Type label for a vacuum gauge head, stuck on the side of its black plastic cover.

- The cover tapers by 1 degree a side and is 51.1 mm across at the label's middle. Its side is plain for 36 mm of height.
- All the text must be readable from one side, without turning the head.
- It is wiped with solvent and handled with gloves; the corners must not lift.
- 0 to 80 °C.
- It must lie flat on the taper, without creases.
- 2,000 a year.

Polyester film stands up to wiping and solvents better than paper. At 0.1 mm it bends easily round the cover, and self-adhesive film needs no other fixing. It is cut on a steel-rule die.

The label is 40 mm long and 14.3 mm high. On a diameter of 51.1 mm, 40 mm wraps 90 degrees, about as much as can be read from one side.

A tapered cover can be unrolled flat, so a plain rectangle lies on it without creases. Its long edges only bow by 40² / (8 × 1,463) = 0.14 mm, which does not justify a curved outline. The corners are rounded by 1.5 mm, since a sharp corner is the first to lift when gloves rub over it.

CAD program (FreeCAD, mm):

```python
"""Label. Blank type label, wrapped round the cap. Its origin is the middle of its sticky face."""

from math import degrees, radians, tan
import FreeCAD as App
import Part
from FreeCAD import Vector

CAP_Z = 16.5
CAP_D = 51.7
DRAFT = 1
LABEL_L = 40
LABEL_H = 14.3
LABEL_T = 0.1
LABEL_CORNER = 1.5
LABEL_Z = 34.3
LABEL_R = CAP_D / 2 - (LABEL_Z - CAP_Z) * tan(radians(DRAFT))

half_wrap = degrees(LABEL_L / LABEL_R) / 2
cap_centre = Vector(0, LABEL_R, 0)
cap_axis = Vector(0, 0, 1)

film = Part.Face(Part.makePolygon([
    Vector(0, -LABEL_T, -LABEL_H / 2),
    Vector(0, 0, -LABEL_H / 2),
    Vector(0, 0, LABEL_H / 2),
    Vector(0, -LABEL_T, LABEL_H / 2),
    Vector(0, -LABEL_T, -LABEL_H / 2),
]))
film.rotate(cap_centre, cap_axis, -half_wrap)
label = film.revolve(cap_centre, cap_axis, 2 * half_wrap)
corners = [e for e in label.Edges if e.Length < 2 * LABEL_T]
label = label.makeFillet(LABEL_CORNER, corners)

result = label
Part.show(result)
```
